- Upper surface of the left aileron on a survey aircraft. It continues the wing's upper surface, out to the rounded tip.
- Datum: the hinge line, 5.5 mm under the upper surface; s runs outboard along it from the aileron's inner end, n aft.
- The aileron reaches 49 mm behind the hinge line at its inner end, 40 mm near the tip, and ends at about s = 615.
- It swings 20° up and down. The wing's fixed skin ends at n = −1.1, and further forward beyond s = 590.
- Inside: a spar from n = 3.5 to 6.5, an end rib from s = 0.75, and a spruce block that fills the room between the skins at the horn's screws, from s = 122 to 144 and from the spar back to n = 35. A lower skin meets it at the chord plane.
- A control horn below is held by three 2.2 mm screws from above, at (s, n) = (127, 14), (139, 14) and (133, 31).
- Air load at 120 km/h: about 20 N over the surface. Full sun.
- 150 a year.

The surface curves both ways at the tip and must match the wing beside it, so I form it from 1 mm ABS sheet in a hollow tool, which shapes the visible side. It is then trimmed, drilled and painted.

The front edge decides whether the aileron can move. I trim it at n = 1.1. With the aileron 20° up, that edge, which stands 5.27 mm above the hinge line because the surface falls aft, swings forward to 1.1 × cos 20° − 5.27 × sin 20° = −0.77 mm, which leaves 0.33 mm to the wing's skin before paint. The edge also reaches over the hinges ahead of the spar, so over most of the length only a 2.2 mm line shows from above.

At the inner end the skin starts at s = 0.75, flush with the rib. At the parting it stops 0.09 mm short, so that the two skins close without fouling. Three 2.4 mm holes clear the horn's screws; the thin sheet only has to carry their heads.

CAD program (build123d, mm):

```python
"""Left aileron top skin.

x is s and y is n. z = 0 is the wing's chord plane, not the hinge line, which lies at z = 7.6 at the inner end and 5.5 at s = 572.
"""

import functools
import math
from bisect import bisect
from itertools import accumulate
from build123d import *

PLY = 3
SKIN = 1
BOND, BEAD = 0.2, 0.4  # glue line under a skin; room for a bead of thickened glue
SEAM = 0.09  # each half shell ends so far from its parting
GAP = 0.5  # half the gap between parts that come off
SMALL_CLEAR = 2.4
HALF_SPAN, JOINT_X, CHORD = 1300, 362, 312
WING_THICK, WING_CAMBER = 0.15, 0.03  # NACA 3415
EDGE_HALF = 1.2  # half the trailing edge's thickness
TIP_ROWS = (  # x, leading edge, trailing edge
    (1236, 16.5, 241), (1248, 16.8, 239.5), (1257, 17.2, 233.5), (1264, 18, 222), (1275, 20.5, 197),
    (1285, 27, 166), (1293, 38, 136), (1298, 55, 112), (HALF_SPAN, 72, 96))
TIP_X = TIP_ROWS[0][0]
RIB_LANDS = {1: [(k, 0.19) for k in range(3, 7)], -1: [(1, 0.3), *((k, 0.18) for k in range(2, 6)), (6, 0.26)]}  # point of the section and its glue line, above and below
RIB_RIM = 6  # wood left round a lightening hole
OUTER_START = JOINT_X + GAP
OUTER_RIBS = (OUTER_START, 430, 570, 765, 855, 1040, 1225)
OUTER_END = OUTER_RIBS[-1] + PLY
AILERON_X, AILERON_Y, AILERON_SWEEP = 660, 239, 3.8  # inner end of the hinge line
AILERON_DROP = 5.5  # hinge line under the top skin
AILERON_TOP_GAP, KNUCKLE_ROOM, AILERON_END_GAP = 1.1, 3.5, 0.75  # each side of the hinge line and of the cut
AILERON_LENGTH = 572
AILERON_HORN_AT = 132
HORN_SCREWS = ((-6, 14), (6, 14), (0, 31))  # their heads on the top skin, from the horn's middle and the hinge line
HORN_T = 2


@functools.cache
def row_slopes(rows):
    rates = [[(v - u) / (b[0] - a[0]) for u, v in zip(a[1:], b[1:])] for a, b in zip(rows, rows[1:])]
    return [rates[0], *([2 * p * q / (p + q) if p * q > 0 else 0 for p, q in zip(a, b)] for a, b in zip(rates, rates[1:])), rates[-1]]


@functools.cache
def blend(rows, x):
    """The rows' values at x, on curves that pass through them and never overshoot; straight on beyond the ends."""
    slopes = row_slopes(rows)
    if not rows[0][0] < x < rows[-1][0]:
        k = 0 if x <= rows[0][0] else -1
        return [v + s * (x - rows[k][0]) for v, s in zip(rows[k][1:], slopes[k])]
    k = bisect([r[0] for r in rows], x) - 1
    step = rows[k + 1][0] - rows[k][0]
    t = (x - rows[k][0]) / step
    return [(1 + 2 * t) * (1 - t) ** 2 * a + t * (1 - t) ** 2 * step * p + t * t * (3 - 2 * t) * b + t * t * (t - 1) * step * q
            for a, b, p, q in zip(rows[k][1:], rows[k + 1][1:], slopes[k], slopes[k + 1])]


def stations(sizes, start, end, count):
    """Places for a loft's sections, at even steps along its outline."""
    fine = [start + (end - start) * (1 - math.cos(math.pi * k / 600)) / 2 for k in range(601)]
    marks = [(x, *sizes(x)) for x in fine]
    run = [0, *accumulate(math.dist(a, b) for a, b in zip(marks, marks[1:]))]
    inner = [(bisect(run, s := run[-1] * k / count) - 1, s) for k in range(1, count)]
    return [start, *(fine[i] + (fine[i + 1] - fine[i]) * (s - run[i]) / (run[i + 1] - run[i]) for i, s in inner), end]


def within(curve, x, inset):
    """The height at x of the line that runs inset under a curve."""
    return min(curve(x + inset * math.sin(t)) - inset * math.cos(t) for t in (math.radians(k) for k in range(-90, 91, 3))) if inset else curve(x)


def closed_spline(points, corners):
    """A smooth line through the points, closed by straight lines through the corners."""
    ends = [points[-1], *corners, points[0]]
    return Wire([Edge.make_spline(points, parameters=list(range(len(points)))), *(Edge.make_line(a, b) for a, b in zip(ends, ends[1:]))])


def frame(origin, z, x=None):
    return Plane(origin, x_dir=x, z_dir=z).location


def point(place, x=0, y=0, z=0):
    return (place * Pos(x, y, z)).position


def lobe(p, r, q, s):
    """Two circles and their common tangents, as a face."""
    p, q = Vector(*p), Vector(*q)
    along, turn = (q - p).normalized(), math.degrees(math.acos((r - s) / (q - p).length))
    left, right = along.rotate(Axis.Z, turn), along.rotate(Axis.Z, -turn)
    return Face(Wire([Edge.make_three_point_arc(p + left * r, p - along * r, p + right * r), Edge.make_line(p + right * r, q + right * s),
                      Edge.make_three_point_arc(q + right * s, q + along * s, q + left * s), Edge.make_line(q + left * s, p + left * r)]))


def drill(places, d, depth=4):
    """Holes through a thin wall, each along its frame's z, in the part at hand."""
    with Locations(*places):
        Cylinder(d / 2, 2 * depth, mode=Mode.SUBTRACT)


def outboard(x):
    """From 0 at the panel joint to 1 at the last rib."""
    return max(x - JOINT_X, 0) / (OUTER_END - JOINT_X)


class Foil:
    """A wing of four-digit NACA sections between the edges that plan(x) gives."""

    BALL = [(math.sin(t) * math.cos(a), math.sin(t) * math.sin(a), math.cos(t))
            for t in (math.radians(k) for k in range(0, 91, 3)) for a in (k * math.pi / 6 for k in range(12))]

    def __init__(self, plan, thick, camber):
        self.plan, self.thick, self.camber = functools.cache(plan), thick, camber

    def edges(self, x, inset=0):
        return -within(lambda s: -self.plan(s)[0], x, inset), within(lambda s: self.plan(s)[1], x, inset)

    def height(self, x, y, side):
        front, back = self.plan(x)
        u = min(max((y - front) / (back - front), 0), 1)
        half = 5 * self.thick * (0.2969 * math.sqrt(u) - 0.126 * u - 0.3516 * u**2 + 0.2843 * u**3 - 0.1036 * u**4)
        mean = self.camber * (1 - ((u - 0.4) / (0.4 if u < 0.4 else 0.6)) ** 2)
        return (back - front) * (half + side * mean) + EDGE_HALF * u

    def z(self, x, y, side, inset=0):
        """The top (side 1) or the underside (-1), or the face that lies inset within it."""
        if not inset:
            return side * self.height(x, y, side)
        return side * min(self.height(x + inset * a, y + inset * b, side) - inset * c for a, b, c in self.BALL)

    def line(self, x, side, inset=0, end=None, count=16):
        """(y, z) from the leading edge aft, closest where it curves most."""
        front, back = self.edges(x, inset)
        ys = [front + ((end or back) - front) * (k / count) ** 2 for k in range(count + 1)]
        return [(front, 0), *((y, side * max(side * self.z(x, y, side, inset), 2 * SEAM)) for y in ys[1:])]

    def half(self, xs, side, inset=0, thinning=0):
        """What lies on one side of the chord plane, and a little past it; outboard and aft, the inset may lose thinning."""
        wires = []
        for x in xs:
            points = [Vector(x, y, z + side * thinning * outboard(x) * (y / CHORD) ** 2) for y, z in self.line(x, side, inset)]
            wires.append(closed_spline(points, [Vector(x, p.Y, -side * (2 + inset)) for p in (points[-1], points[0])]))
        return Solid.make_loft(wires, ruled=len(xs) == 2)

    def outline(self, x, end, inset=0):
        """The section as a face in (y, z), cut square at end."""
        points = [*self.line(x, -1, inset, end)[:0:-1], *self.line(x, 1, inset, end)]
        return Face(closed_spline([Vector(*p) for p in points], []))

    def rib(self, x, end):
        """A wing rib's section: it bears on the skins just behind the nose, and leaves room for a bead of glue elsewhere."""
        halves = [self.line(x, side, SKIN + BEAD, end) for side in (-1, 1)]
        for half, side in zip(halves, (-1, 1)):
            for k, glue_line in RIB_LANDS[side]:
                half[k] = self.line(x, side, SKIN + glue_line, end)[k]
        return Face(closed_spline([Vector(*p) for p in (*halves[0][:0:-1], *halves[1])], []))

    def lightening(self, x, *ys, rim=None):
        """A rib's hole between two centres, as large as its rim allows."""
        spans = [(y, self.z(x, y, -1) + LINER, self.z(x, y, 1) - LINER) for y in ys]
        return lobe(*(v for y, low, high in spans for v in ((y, (low + high) / 2), (high - low) / 2 - (rim or min(RIB_RIM, (high - low) / 4)))))

    def along_chord(self, x, share):
        front, back = self.plan(x)
        return front + share * (back - front)

    def tangent(self, x, y, side):
        """A frame on the skin: x along the span, z outward."""
        return frame((x, y, self.z(x, y, side)), (0, side * (self.z(x, y - 1, side) - self.z(x, y + 1, side)), 2 * side), (1, 0, 0))


def wing_plan(x):
    out = (x - JOINT_X) / (TIP_X - JOINT_X)
    return (out * TIP_ROWS[0][1], CHORD + out * (TIP_ROWS[0][2] - CHORD)) if out <= 1 else blend(TIP_ROWS, min(x, HALF_SPAN))


WING_FOIL = Foil(wing_plan, WING_THICK, WING_CAMBER)
LINER = SKIN + BOND
AILERON = Pos(AILERON_X, AILERON_Y, 0) * Rot(0, 0, -AILERON_SWEEP)  # in the wing: x along the hinge line's plan


@functools.cache
def outer_body(side, inset=0, thinning=0):
    tip = stations(lambda x: WING_FOIL.edges(x, inset), TIP_X, HALF_SPAN - 1.5 * inset, 32)
    return WING_FOIL.half((JOINT_X - 20, TIP_X), side, inset, thinning).fuse(WING_FOIL.half(tip, side, inset, thinning))


def shell_of(body, side, start=None, end=None, **wall):
    """One skin of a wing, trimmed to length and at its parting."""
    with BuildPart() as skin:
        add(body(side))
        split(bisect_by=Plane((0, 0, side * SEAM), z_dir=(0, 0, side)))
        split(bisect_by=Plane.YZ.offset(start))
        if end:
            split(bisect_by=Plane.YZ.offset(end), keep=Keep.BOTTOM)
        add(body(side, SKIN, **wall), mode=Mode.SUBTRACT)
    return skin.part


def on_aileron(s, n, side, inset=LINER):
    """The height of a skin, or of the wood under it, at s along the hinge line and n behind it."""
    at = point(AILERON, s, n)
    return WING_FOIL.z(at.X, at.Y, side, inset)


def hinge_z(s):
    root, tip = (on_aileron(at, 0, 1, 0) - AILERON_DROP for at in (0, AILERON_LENGTH))
    return root + (tip - root) * s / AILERON_LENGTH


AILERON_HINGE = AILERON * Pos(0, 0, hinge_z(0)) * Rot(0, math.degrees(math.atan(hinge_z(0) - hinge_z(1))), 0)  # in the wing


@functools.cache
def aileron_body(side, inset=0):
    return outer_body(side, inset).transform_shape(Matrix(AILERON.inverse().wrapped.Transformation()))


def aileron_skin(side):
    with BuildPart() as skin:
        add(shell_of(aileron_body, side, AILERON_END_GAP))
        split(bisect_by=Plane((0, AILERON_TOP_GAP if side > 0 else KNUCKLE_ROOM, 0), z_dir=(0, 1, 0)))
    return skin.part


HORN_MID = AILERON_HORN_AT + HORN_T / 2
HORN = AILERON.inverse() * AILERON_HINGE * Pos(HORN_MID, 0, 0)  # on the hinge line, in the aileron


def on_skin(ds, n, side):
    """A point on the aileron's outside, in the horn's frame."""
    return point(HORN.inverse(), HORN_MID + ds, n, on_aileron(HORN_MID + ds, n, side, 0))


HORN_UP = Vector(1, 0, 0).cross(on_skin(0, HORN_SCREWS[-1][1], 1) - on_skin(0, HORN_SCREWS[0][1], 1)).normalized()
HORN_HEADS = [frame(on_skin(ds, n, 1), HORN_UP) for ds, n in HORN_SCREWS]
HORN_SEAT = Plane(on_skin(0, 20, -1) - Vector(0, 0, 0.03), x_dir=(1, 0, 0), z_dir=Vector(1, 0, 0).cross(on_skin(0, 10, -1) - on_skin(0, 30, -1)))
HORN_FEET = [frame(HORN_SEAT.intersect(Axis(head.position, HORN_UP)), -HORN_UP) for head in HORN_HEADS]


def horn_holes(side):
    return [HORN * place for place in (HORN_HEADS if side > 0 else HORN_FEET)]


@functools.cache
def make_left_aileron_top_skin():
    with BuildPart() as skin:
        add(aileron_skin(1))
        drill(horn_holes(1), SMALL_CLEAR)
    return skin.part


result = make_left_aileron_top_skin()
```
